The nose of our toy drone needs a surround that looks like a camera's and holds a clear dummy lens, with a white lamp shining through from behind.

Take the nose's flat face as zero, on the lens axis, with depth running back into the body. A round hole, 15.3 mm across, passes through that face. The nose is split level with the axis: the lower half is a 1 mm wall, while the upper half thickens upward from about 1 mm. The surround is lowered into the lower half before the upper half closes over it, and must then stay put without screws.

The lens has a 6.4 mm barrel, 1.5 mm long with its domed front, and, behind it, an 8.0 mm flange, 1.4 mm thick. It goes in from the back and is cemented. The nose takes knocks in a crash. Make it for 50,000 aircraft a year.

Since the two nose halves close round it, the surround can lock itself in. A 22 mm rim sits in front of the nose face, a 15 mm neck passes the hole, and a flange behind the wall completes the groove.

The flange covers only the lower part, starting 2 mm below the axis, because the upper wall is too thick to fit in the same groove. It is 1 mm thick and stands 0.1 mm clear of the 1 mm wall.

The rim stands 1.6 mm forward, so a knock lands on it before the lens. Its face steps inward in five 0.25 mm rings, then a raised bead and a funnel lead to the lens, like a camera's hood. Behind, a socket 0.06 mm larger than the lens flange centres it for the cement, and the middle stays open for the lamp.

Black ABS bonds well and moulds the fine rings sharply. The groove needs one slide.

The model, in build123d:

```python
"""Bezel."""

from functools import cache
from build123d import *

WALL = 1.0
BEZEL_R = 11
BEZEL_SEAT = 1.6
BEZEL_NECK_R = 7.5
BEZEL_STEPS = [(10.4, 0.25), (9.5, 0.5), (8.4, 0.75), (7.4, 1.0), (6.4, 1.25)]
BEZEL_BEAD = (6.0, 5.5, 0.9)
LENS_R = 3.2
LENS_DEPTH = 3.4
LENS_FLANGE_R = 4
LENS_FLANGE = 1.4
LENS_PLAY = 0.06


def level(z):
    return Plane.XY.offset(z)


def bezel_profile():
    points, depth = [(BEZEL_R, BEZEL_SEAT - 0.05), (BEZEL_R, 0.2), (BEZEL_R - 0.2, 0)], 0
    for r, step in BEZEL_STEPS:
        points += [(r, depth), (r - 0.1, step)]
        depth = step
    outer, inner, crest = BEZEL_BEAD
    seat, back, neck = LENS_DEPTH + 0.7, BEZEL_SEAT + WALL + 0.1 + WALL, BEZEL_NECK_R
    points += [(outer + 0.1, depth), (outer, crest), (inner, crest), (LENS_R + 0.05, LENS_DEPTH), (LENS_R + 0.05, seat)]
    points += [(LENS_FLANGE_R + LENS_PLAY / 2, seat), (LENS_FLANGE_R + LENS_PLAY / 2, seat + LENS_FLANGE - 0.3), (LENS_FLANGE_R + 0.3, seat + LENS_FLANGE), (LENS_FLANGE_R + WALL, seat + LENS_FLANGE)]
    return points + [(LENS_FLANGE_R + WALL, 3), (neck - WALL, 2.2), (neck - WALL, back), (neck, back), (neck, BEZEL_SEAT - 0.05)]


def turned(points):
    """A solid of revolution about Z from (radius, height) points."""
    with BuildPart() as solid:
        with BuildSketch(Plane.XZ):
            with BuildLine():
                Polyline(*points, close=True)
            make_face()
        revolve(axis=Axis.Z)
    return solid.part


@cache
def make_bezel():
    """The origin is on the lens axis at the front of the rim, 1.6 in front of the nose's face. Z runs back along the line of sight; +Y points down."""
    with BuildPart() as bezel:
        add(turned(bezel_profile()))
        with BuildSketch(level(BEZEL_SEAT + WALL + 0.1)):  # half flange behind the lower shell's nose
            Circle(BEZEL_NECK_R + 1.2)
            Circle(BEZEL_NECK_R - 0.5, mode=Mode.SUBTRACT)
            with Locations((0, 2)):
                Rectangle(20, 10, align=(Align.CENTER, Align.MIN), mode=Mode.INTERSECT)
        extrude(amount=WALL)
    return bezel.part


result = make_bezel()
```
